This part grips the plunger of a disposable syringe and moves it up and down on a powered carriage.

Datum: head's front face at x = 0, forward negative; the middle at y = 0; the centre of the carriage's neck at z = 0.

- The neck ends at x = -2.5. It is 7 wide and 12 high with 2.2 mm corners, and has M2.5 threads at z = ±2.8.
- Syringe axis at x = -14. The plunger's button is 10 mm across and 1.2 thick, with its underside at z = -6; the ribbed stem below is 4.2 mm across.
- 40 N pushing down or pulling up, with no free play at the button.
- The syringe goes in from the front and is fixed by fingers alone.
- Keep above z = -10, where a fixed clamp lies at the end of travel, and off the front face.
- Wiped with alcohol. 300 a year.

A forked jaw below the button and a screw above it remove the play both ways. I mill it from a 20 x 26 x 20 mm block of 6061 and anodise it.

The gap between the jaws is 11.5 mm high and open in front, so the button slides in. The lower jaw is 3.5 mm thick, with a 4.5 mm slot for the stem. The upper one is 5 mm thick and tapped M3 over the syringe's axis for a thumbscrew. A 40 N pull bends the lower jaw at its root with 40 x 6.5 = 260 N·mm, or 5 MPa.

At the back a pocket 1.5 mm deep fits round the neck with 0.05 mm each side, so the neck squares the part and the two screws only clamp. Their heads are sunk in the gap's rear wall. The back stays 1 mm off the front face, and the front corners are cut by 5 mm.

CAD program (build123d, mm):

```python
"""Pusher. x and y are as in the brief, but z = 0 is the part's underside, 9.5 below the neck's centre.

PUSHER_Z and NECK_Z are heights above the head's lower end, with the carriage part way along its travel.
"""

import math
from typing import NamedTuple
from build123d import *

PITCH = {2: 0.4, 2.5: 0.45, 3: 0.5, 5: 0.8, 6: 1, 8: 1.25}
POINT = 118
PX = (1, 0, 0)
NZ = (0, 0, -1)
UP = (Align.CENTER, Align.CENTER, Align.MIN)
CORNER = (Align.MIN, Align.MIN, Align.MIN)


class Holes(NamedTuple):
    """A pattern of like holes: their mouths, the way in, size and depth."""
    at: list
    way: tuple
    d: float
    depth: float
    kind: str = "drill"  # drill, tap, ream or flat
    through: bool = True
    mouth: float = 0  # diameter of a 90 degree countersink or lead-in
    recess: tuple = ()  # counterbore: diameter, depth

    @property
    def core(self):
        """Diameter of the drill."""
        return {"tap": self.d - PITCH.get(self.d, 0), "ream": round((self.d - 0.2) * 20) / 20}.get(self.kind, self.d)

    @property
    def drilled(self):
        """Depth of the drill's full diameter."""
        return self.depth + (0 if self.through else {"tap": 2.5 * PITCH.get(self.d, 0), "ream": 0.8}.get(self.kind, 0))


NECK_W, NECK_H, NECK_R, NECK_X = 7, 12, 2.2, -2.5
SYRINGE_X = -14
PUSHER_Z, PUSHER_H, PUSHER_W, PUSHER_X, PUSHER_CHAMFER = 119.5, 20, 26, (-21, -1), 5
JAW_GAP, JAW_ROOT_X, FORK_W, NECK_SCREW_PITCH = (3.5, 15), -7.5, 4.5, 5.6
NECK_Z = PUSHER_Z + 9.5
PUSHER_HOLES = Holes([(JAW_ROOT_X, 0, NECK_Z - PUSHER_Z + s * NECK_SCREW_PITCH / 2) for s in (-1, 1)], PX, 2.7, NECK_X - JAW_ROOT_X, recess=(4.8, 2.5))
PLUNGER_TAP = Holes([(SYRINGE_X, 0, PUSHER_H)], NZ, 3, PUSHER_H - JAW_GAP[1], "tap")


def bore(*patterns):
    """Cuts patterns of holes into the piece that is being built."""
    for h in patterns:
        with Locations(*[Plane(p, z_dir=h.way) for p in h.at]):
            Cylinder(h.d / 2, h.depth, align=UP, mode=Mode.SUBTRACT)
            if h.mouth:
                Cone(h.mouth / 2, h.d / 2 - 0.1, (h.mouth - h.d) / 2 + 0.1, align=UP, mode=Mode.SUBTRACT)
            if h.recess:
                Cylinder(h.recess[0] / 2, h.recess[1], align=UP, mode=Mode.SUBTRACT)
            if not h.through and h.kind != "flat":
                Cylinder(h.core / 2, h.drilled, align=UP, mode=Mode.SUBTRACT)
                with Locations((0, 0, h.drilled)):
                    Cone(h.core / 2, 0, h.core / 2 / math.tan(math.radians(POINT / 2)), align=UP, mode=Mode.SUBTRACT)


def block(x, y, z, mode=Mode.ADD):
    """A box between two values on each axis."""
    with Locations((min(x), min(y), min(z))):
        Box(abs(x[1] - x[0]), abs(y[1] - y[0]), abs(z[1] - z[0]), align=CORNER, mode=mode)


def span(width, centre=0):
    return centre - width / 2, centre + width / 2


def jaw_plan(x, width, corner):
    """A jaw seen from above, with its two front corners cut."""
    with BuildSketch() as plan:
        with Locations((sum(x) / 2, 0)):
            Rectangle(x[1] - x[0], width)
        chamfer(plan.vertices().group_by(Axis.X)[0], corner)
    return plan.sketch


with BuildPart() as pusher:
    extrude(jaw_plan(PUSHER_X, PUSHER_W, PUSHER_CHAMFER), PUSHER_H)
    block((PUSHER_X[0], JAW_ROOT_X), span(PUSHER_W), JAW_GAP, Mode.SUBTRACT)
    block((PUSHER_X[0], SYRINGE_X + FORK_W / 2), span(FORK_W), (0, JAW_GAP[0]), Mode.SUBTRACT)
    with BuildSketch(Plane.YZ.offset(NECK_X)):  # takes the carriage's neck
        with Locations((0, NECK_Z - PUSHER_Z)):
            RectangleRounded(NECK_W + 0.1, NECK_H + 0.1, NECK_R)
    extrude(amount=PUSHER_X[1] - NECK_X, mode=Mode.SUBTRACT)
    bore(PUSHER_HOLES, PLUNGER_TAP)

result = pusher.part
```
